This is the heavy lower half of a vibratory bowl drive, against which the springs push. Heights are from the deck, angles about the drive's axis.

- Three isolators, Ø20 x 20, stand on a plate at height 20, on Ø130 at 105, 225 and 345°. Each has an M6 stud, 18 long, upward.
- Three leaf packs, 26 wide, at 75, 195 and 315°: middle at radius 72, height 67, tops leaning 20° anticlockwise. Two M6 x 20 bolts, 12 apart, sit 29.75 below the middle along the leaves. The middle 41.5 swings free.
- A magnet on the axis: foot Ø88, underside at 42.5, M6 screws at (0, ±34), jack screws at (±25, ±22).
- A shroud of inner radius 94, on M5 screws.
- An M12 x 1.5 cable gland at 8°, height 37, and an M4 earth screw.
- The bowl's side has 0.0205 kg m²; this side should swing clearly less.
- 200 a year.

The shroud limits the radius to 94, so inertia has to come from density. A cylinder Ø188 x 54 in iron weighs 10.8 kg and has ½ x 10.8 x 0.094² = 0.048 kg m² before it is cut. The cuts below take about 0.011 of that. To the 0.037 left, the magnet, shroud and spring clamps bolted to it add about 0.005. That makes 0.042, twice the bowl's, so this half swings half as far. In aluminium the cut part would have only 0.014, or 0.019 with what is bolted to it, and this half would swing further than the bowl.

I turn it from continuously cast iron bar, which needs no pattern. A well, Ø92 and 39 deep, takes the magnet and leaves a 15 floor for its screws and jack screws.

Three leaning pockets are milled in from the rim. Each has a seat for the leaves' lower end, relief behind their free length, and a 14 wide channel through which drill, tap and key reach the bolts.

The isolators sink 14 into Ø26 recesses in the underside, which keeps the drive low. The cable enters at the gland and comes up through a Ø20 hole. The leaves' seats are masked for painting, since paint would creep under the clamps and slacken their bolts. After painting, a Ø10 spot face bares the iron for the earth screw.

CAD program (build123d, mm):

```python
"""Base mass."""

import math
from build123d import *

UP = (0, 0, 1)
DOWN = (0, 0, -1)
RIGHT = (1, 0, 0)
LOW, HIGH = (Align.CENTER, Align.CENTER, Align.MIN), (Align.CENTER, Align.CENTER, Align.MAX)
SIDES = (-1, 1)
CUT = Mode.SUBTRACT


def sin(degrees):
    return math.sin(math.radians(degrees))


def cos(degrees):
    return math.cos(math.radians(degrees))


def polar(radius, angle):
    return radius * cos(angle), radius * sin(angle)


def about(width, middle=0):
    return middle - width / 2, middle + width / 2


def seat(x, y, z, out=UP, along=None):
    """Where a screw or fitting bears: its z points out of the work, its x along a slot."""
    return Location(Plane((x, y, z), x_dir=along, z_dir=out))


def radial(radius, angle, z):
    return seat(*polar(radius, angle), z, (*polar(1, angle), 0))


def under(seats, depth):
    return [place * Pos(0, 0, -depth) for place in seats]


def within(frames, seats):
    """Each seat in one frame, or in each of a list of frames."""
    return [frame * place for frame in (frames if isinstance(frames, list) else [frames]) for place in seats]


PITCH = {3: 0.5, 4: 0.7, 5: 0.8, 6: 1, 8: 1.25, 10: 1.5, 12: 1.75}
CLEAR = {3: 3.4, 4: 4.5, 5: 5.5, 6: 6.6, 8: 9, 10: 11, 12: 13.5}
CAP_HEAD = {3: 5.5, 4: 7, 5: 8.5, 6: 10, 8: 13}
GLAND_PITCH = 1.5
GLAND_THREAD = 7
TOOTHED_T = {4: 0.5, 5: 0.6, 6: 1.4}
PLATE_T = 20
DRIVE_R = 95
SHROUD_T = 1
BASE_R, BASE_Z = DRIVE_R - SHROUD_T, (26, 80)
BUFFER, BUFFER_ROOM, BUFFER_STUD, BUFFER_CIRCLE = 20, 26, 18, 130
BUFFERS = [seat(*polar(BUFFER_CIRCLE / 2, angle), PLATE_T) for angle in (105, 225, 345)]
BUFFER_SCREWS, BUFFER_SEATS = (within(BUFFERS, [seat(0, 0, z, DOWN)]) for z in (-10.5, BUFFER))
SEAM_SCREW = -139
SHROUD_SCREW = -41
SHROUD_SCREW_Z = (37, 67)
GLAND_HOLE = 19
SEAM_SCREWS = [radial(DRIVE_R + SHROUD_T, SEAM_SCREW + half, z) for half in (0, 180) for z in SHROUD_SCREW_Z]
SHROUD_SCREWS = [radial(DRIVE_R, SHROUD_SCREW + half, SHROUD_SCREW_Z[0]) for half in (0, 180)]
CABLE_ANGLE = 8
DRIVE_GLAND = radial(BASE_R - 1, CABLE_ANGLE, SHROUD_SCREW_Z[0])
RISER_R = 65
RISER = [seat(*polar(RISER_R, CABLE_ANGLE), BASE_Z[1])], 20, BASE_Z[1]  # the cable comes up through the base here
EARTH_SCREW, EARTH_SPOT = seat(*polar(RISER_R, 135), BASE_Z[1], UP, (*polar(1, 8), 0)), 10  # spot-faced through the paint
PACK_ANGLES = 75, 195, 315
PACKS = [Rot(0, 0, angle) for angle in PACK_ANGLES]
SPRING_R, SPRING_Y, SPRING_Z, LEAN = 72, 1.2, 67, 20
LEAF_T = 1
LEAF_FREE = 41.5
LEAF_GRIP = 18
LEAVES = 2
SHIM_T = 0.5
CLAMP_T = 6
LEAF_HOLE_X, LEAF_HOLE = 6, (LEAF_FREE + LEAF_GRIP) / 2
SPRING_BOLT = 6, 20  # class 12.9 at 15 N m, on dry leaves: the clamp holds 50 N m, over twice what the twist puts on it
PACK_T = LEAVES * LEAF_T + (LEAVES - 1) * SHIM_T
SPRING = Pos(SPRING_R, SPRING_Y, SPRING_Z) * Rot(90 - LEAN, 0, 0)  # y along the leaves, z out of the lower seat
CLAMP_SEATS = [SPRING * seat(0, -LEAF_HOLE, PACK_T, UP, RIGHT), SPRING * seat(0, LEAF_HOLE, 0, DOWN, RIGHT)]
SPRING_BOLTS = within(CLAMP_SEATS, [Pos(s * LEAF_HOLE_X, 0, CLAMP_T) for s in SIDES])
POCKET_X, POCKET_W, CHANNEL_W = 57, 20, 14
WELL_R = 46
WELL_Z = 41
JACK_GAP = 1.5
MAGNET_SCREWS = [seat(0, s * 34, BASE_Z[0] + 4, DOWN) for s in SIDES]
JACK_L = 12
JACK_SCREWS = [seat(sx * 25, sy * 22, WELL_Z + JACK_GAP - JACK_L, DOWN) for sx in SIDES for sy in SIDES]


def outline(plane, points):
    """A closed sketch through (x, y) or (x, y, corner radius)."""
    with BuildSketch(plane, mode=Mode.PRIVATE) as sketch:
        Polygon(*[point[:2] for point in points], align=None)
        for x, y, radius in (point for point in points if len(point) == 3):
            fillet(sketch.vertices().sort_by_distance((x, y, 0))[0], radius)
    return sketch.sketch


def prism(plane, points, height, mode=Mode.ADD):
    extrude(outline(plane, points), amount=height, dir=plane.z_dir, mode=mode)


def turned(points, mode=Mode.ADD, angles=(0, 360)):
    revolve(outline(Plane.XZ.rotated((0, 0, angles[0])), points), Axis.Z, angles[1] - angles[0], mode=mode)


def drill(seats, d, depth, mode=CUT):
    with Locations(*seats):
        Cylinder(d / 2, depth, align=HIGH, mode=mode)


def boss(seats, d, height, mode=Mode.ADD):
    with Locations(*seats):
        Cylinder(d / 2, height, align=LOW, mode=mode)


def tap_drill(d, pitch=None):
    return round(d - (pitch or PITCH[d]) + 0.01, 1)


def tap(seats, d, screw_length, pitch=None):
    """A blind thread for a screw of that length, with the tap drill running on under it."""
    drill(seats, d, screw_length + 1.5 * (pitch or PITCH[d]))
    drill(seats, tap_drill(d, pitch), screw_length + 3.5 * (pitch or PITCH[d]))


def counterbore(seats, d, depth, head_room):
    drill(seats, CLEAR[d], depth)
    boss(seats, CAP_HEAD[d] + 1, head_room, CUT)


def rod(d, zs, edge=1):
    turned([(0, zs[0]), (d / 2 - edge, zs[0]), (d / 2, zs[0] + edge), (d / 2, zs[1] - edge), (d / 2 - edge, zs[1]), (0, zs[1])])


def on_leaf(along, off):
    """y and z of a point so far along the leaves and off their lower seat."""
    return SPRING_Y + along * sin(LEAN) - off * cos(LEAN), SPRING_Z + along * cos(LEAN) + off * sin(LEAN)


def spring_pocket():
    """Room for a pack, relieved behind its free length, and the channel through which drill, tap and key reach its lower bolts."""
    root, (low, high), far = -LEAF_FREE / 2, about(CHANNEL_W, -LEAF_HOLE), BASE_R
    corners = [(-far, POCKET_W), (-far, 0), (root, 0), (root + 8, -2), (far, -2), (far, POCKET_W), (high, POCKET_W), (high, far), (low, far), (low, POCKET_W)]
    return [on_leaf(*corner) for corner in corners]


with BuildPart() as base:
    rod(2 * BASE_R, BASE_Z)
    boss([seat(0, 0, WELL_Z)], 2 * WELL_R, BASE_Z[1], CUT)
    for pack in PACKS:
        prism(Plane(pack * Plane.YZ.offset(POCKET_X).location), spring_pocket(), BASE_R - POCKET_X, CUT)
    tap(within(PACKS, SPRING_BOLTS[:2]), *SPRING_BOLT)
    boss(BUFFER_SEATS, BUFFER_ROOM, BUFFER, CUT)
    tap(BUFFER_SEATS, 6, BUFFER_STUD)
    counterbore(MAGNET_SCREWS, 6, WELL_Z - BASE_Z[0], 5)
    drill(under(JACK_SCREWS, -5), 6, JACK_L + 5)  # M6
    tap(SEAM_SCREWS + SHROUD_SCREWS, 5, 8)
    tap([EARTH_SCREW], 4, 8)
    drill([EARTH_SCREW], EARTH_SPOT, TOOTHED_T[4])
    boss([DRIVE_GLAND], GLAND_HOLE, 2, CUT)
    tap([DRIVE_GLAND], 12, GLAND_THREAD + 2, GLAND_PITCH)
    drill([DRIVE_GLAND], tap_drill(12, GLAND_PITCH), BASE_R - RISER_R)
    drill(*RISER)

result = base.part
```
